A rubber safety edge guards the slanting rear corner of a driverless truck, and this bar holds it. The edge is 25 mm high, with a T-foot: neck 9 wide and 3 long, head 17 wide and 4 thick. It is drawn in from one end, behind its own 4 mm lead with an M12 plug 15 across. The flat face behind is 317 long and starts 15 above the bar's underside. From its rear corner it has screw holes for M6 at 60 and 250, 38 above the bar's underside, and at 130 a round notch for the plug in its lower edge, 18 mm across and centred 12.5 up. A scanner looks out 66 above the underside. Neighbouring bars, 50 deep at the rear and 26 at the side, turn away by 19° and 71°; the rear one carries the same edge. 30 a year.

The T-slot runs the whole length, which is what extrusion does well. This bar alone needs about 10 m a year, so the die makes sense only because the rear neighbour and the opposite corner can use the same section. I choose 6063-T6, sawn and drilled.

The section is 50 deep and 60 high, 6 below the scanner's view, and its top slopes down to the edge. Behind the T-slot is a groove 7 wide and 7 deep, where the lead rides while the edge is drawn in. Without it the foot would crush the lead. An 18 mm cross hole at 130 lets the plug through to the truck first.

Two blind M6 threads, 15 deep, in the back take screws from inside, so nothing shows or catches outside. The ends are mitred to the neighbours with 1 mm taken off each for the joint.

The part in CadQuery (millimetres):

```python
"""Right corner skirt.

The origin is on the underside, at the back's corner with the side bar. x runs outward, y up,
and z to the rear corner, at 317, from which the brief measures the holes.
"""

from math import atan2, cos, radians, sin, tan
import cadquery as cq

HALF = 510  # half the body's width
WALL = 10
INSIDE = HALF - WALL
BELLY = 30  # ground clearance
TAIL = 100  # rear end of the side walls
BOW_Y = 210
BOW_ANGLE = atan2(TAIL, INSIDE - BOW_Y)
SKIRT_TOP, SKIRT_SIDE, SKIRT_REAR, SKIRT_END = 90, 26, 50, 1500
SKIRT_SCREW_Z, FACET_SCREWS = 68, (60, 250)
EDGE_H = 25
EDGE_FOOT = [(0, 4.5), (-3, 4.5), (-3, 8.5), (-7, 8.5)]  # half of the T-foot
EDGE_LEAD_ALONG = 130
PLUG_WAY, LEAD_GROOVE = 18, 7  # pass an edge's M12 plug, 15 across, and its lead
THREAD, PITCH, THREAD_DEEP = 6, 1, 15

HEIGHT = SKIRT_TOP - BELLY
REAR_CORNER = (HALF - BOW_Y) / cos(BOW_ANGLE)


def skirt_section():
    """An extrusion with a T-slot for the safety edge, and behind it a groove in which the edge's lead rides as the edge is drawn in."""
    floor = EDGE_FOOT[-1][0]
    half = EDGE_FOOT + [(floor, LEAD_GROOVE / 2), (floor - LEAD_GROOVE, LEAD_GROOVE / 2)]
    lower = [(SKIRT_REAR + x, EDGE_H / 2 - y) for x, y in half]
    upper = [(SKIRT_REAR + x, EDGE_H / 2 + y) for x, y in reversed(half)]
    return [(0, 0), (SKIRT_REAR, 0), *lower, *upper, (SKIRT_REAR, EDGE_H + 1), (10, HEIGHT), (0, HEIGHT)]


def skirt_plan():
    """The mitred outline (x, z), with a joint gap at each end."""
    turn = radians(90) - BOW_ANGLE  # from the facet to the side bar, which is narrower
    front = -(SKIRT_SIDE - SKIRT_REAR * cos(turn)) / sin(turn)
    rear = REAR_CORNER + SKIRT_REAR * tan(BOW_ANGLE / 2)
    return [(0, 1), (SKIRT_REAR, front + 1), (SKIRT_REAR, rear - 1), (0, REAR_CORNER - 1)]


def tapped(d, depth, place):
    """A blind thread along x; the core hole goes three pitches deeper."""
    core = (d - PITCH) / 2
    end = depth + 3 * PITCH
    return (
        cq.Workplane("XY", origin=place)
        .polyline([(0, 0), (0, d / 2), (depth, d / 2), (depth, core), (end, core), (end + core / tan(radians(59)), 0)])
        .close()
        .revolve(360, (0, 0), (1, 0))
    )


plan = cq.Workplane("XZ").polyline(skirt_plan()).close().extrude(SKIRT_TOP, both=True)
part = cq.Workplane("XY").polyline(skirt_section()).close().extrude(SKIRT_END, both=True).intersect(plan)

for along in FACET_SCREWS:
    part = part.cut(tapped(THREAD, THREAD_DEEP, (0, SKIRT_SCREW_Z - BELLY, REAR_CORNER - along)))

plug_way = (
    cq.Workplane("YZ", origin=(0, EDGE_H / 2, REAR_CORNER - EDGE_LEAD_ALONG))
    .circle(PLUG_WAY / 2)
    .extrude(SKIRT_REAR)
)

result = part.cut(plug_way)
```
